We need the strut that holds a hydraulic buffer out in front of a robot carriage, so that two carriages on one track cannot collide. It stands level between two upright end plates, whose facing sides are 750 mm apart, and is welded to both. Each plate is 136 mm wide, 76 mm high and 15 mm thick. On its centre line, 46 mm to either side of the middle, sit M16 screws with heads 24 mm across, and these must stay accessible. The far plate carries the buffer, which is 300 mm long and weighs 5.3 kg. In a collision it pushes back along the strut's axis with 50 kN. Only the plate at the carriage is held. The strut works indoors in coolant mist. We build 100 a year.

The strut is a column first and a bracket second, so a closed section suits it. I take square tube of S235, 60 × 60 × 5 mm, sawn square to 750 mm and painted after welding.

Its section is about 1,050 mm², so 50 kN presses it with 48 MPa. Buckling is the harder check. Held at one end only, and counted over 1,080 mm to the buffer's tip, it buckles at π² × 210,000 × 520,000 / (4 × 1,080²) = 230 kN, more than four times the load.

The width is limited by the screws. Their heads begin 34 mm from the middle and the tube ends at 30, which leaves 4 mm for the weld. A wider tube would take that room. The tube needs no holes or other machining.

CAD program (CadQuery, mm):

```python
"""Strut."""

import cadquery as cq

STRUT = 60
STRUT_L = 750
BEARER_WALL = 5
BEARER_R = 8

bore = (
    cq.Workplane("XY")
    .box(STRUT_L, STRUT - 2 * BEARER_WALL, STRUT - 2 * BEARER_WALL, centered=(False, True, True))
    .edges("|X")
    .fillet(BEARER_R - BEARER_WALL)
)
strut = (
    cq.Workplane("XY")
    .box(STRUT_L, STRUT, STRUT, centered=(False, True, True))
    .edges("|X")
    .fillet(BEARER_R)
    .cut(bore)
)

result = strut
```
